Where a robot's cable bundle crosses its first joint, each end of the moving loop must be tied down, so that no pull reaches the plugs. One holder sits on the fixed base and one on the turning column; they should be the same piece. That makes 600 a year.

Each seat is flat, with two M5 threads 117 mm from the joint's axis and 9 either side of the radial line. The bundle is 20 mm thick. It passes square to that radial line, centred 42 above the seat and 111 from the axis, and is held with ordinary cable ties. The holder must stay between radii of 95 and 131 mm. Allow 50 N of pull at the bundle, in any direction, reversing with every swing. The room is dry and closed.

An angle with one bend does this: a foot for the screws and a leg behind the bundle. I laser-cut it from 3 mm DC01, bend it once and zinc-plate it.

The leg's face lies 10 mm behind the bundle's centre, so the bundle rests flat on it. Two slots, 10 by 4, lie 10 above and 10 below the bundle's centre, and a tie goes in through one and out through the other. The leg is 62 high, which leaves 8 of metal above the upper slot.

At 36 wide, 50 N pulling 39 above the foot gives 50 × 39 / 54 = 36 MPa, low enough for a load that reverses. The foot is 30 long with two 5.5 mm holes, 19 from the back of the leg. The outer corners reach a radius of 129, inside the limit. The inside of the bend has a 3 mm radius.

CAD program (CadQuery, mm):

```python
"""Cable bracket. Its foot stands on z = 0; x runs outward from the back of the leg, which is 98 mm from the joint's axis."""

import cadquery as cq

CLEARANCE = {3: 3.4, 4: 4.5, 5: 5.5, 6: 6.6, 8: 9, 10: 11, 16: 18}
BRACKET_WIDTH, BRACKET_HEIGHT, BRACKET_FOOT, BRACKET_THICK = 36, 62, 30, 3
BRACKET_TIE = 42
BRACKET_SCREWS = [(19, -9), (19, 9)]

TIE_SLOT, TIE_SLOT_PITCH = (10, 4), 20

t = BRACKET_THICK
bracket = (
    cq.Workplane("XZ")
    .polyline([(0, 0), (BRACKET_FOOT, 0), (BRACKET_FOOT, t), (t, t), (t, BRACKET_HEIGHT), (0, BRACKET_HEIGHT)])
    .close()
    .extrude(BRACKET_WIDTH / 2, both=True)
    .edges(cq.selectors.NearestToPointSelector((t, 0, t)))
    .fillet(t)
    .edges(cq.selectors.NearestToPointSelector((0, 0, 0)))
    .fillet(2 * t)
)

screw_holes = cq.Workplane("XY").pushPoints(BRACKET_SCREWS).circle(CLEARANCE[5] / 2).extrude(t)
tie_slots = (
    cq.Workplane("YZ", origin=(0, 0, BRACKET_TIE))
    .rarray(1, TIE_SLOT_PITCH, 1, 2)
    .slot2D(*TIE_SLOT)
    .extrude(t)
)

result = bracket.cut(screw_holes).cut(tie_slots)
```
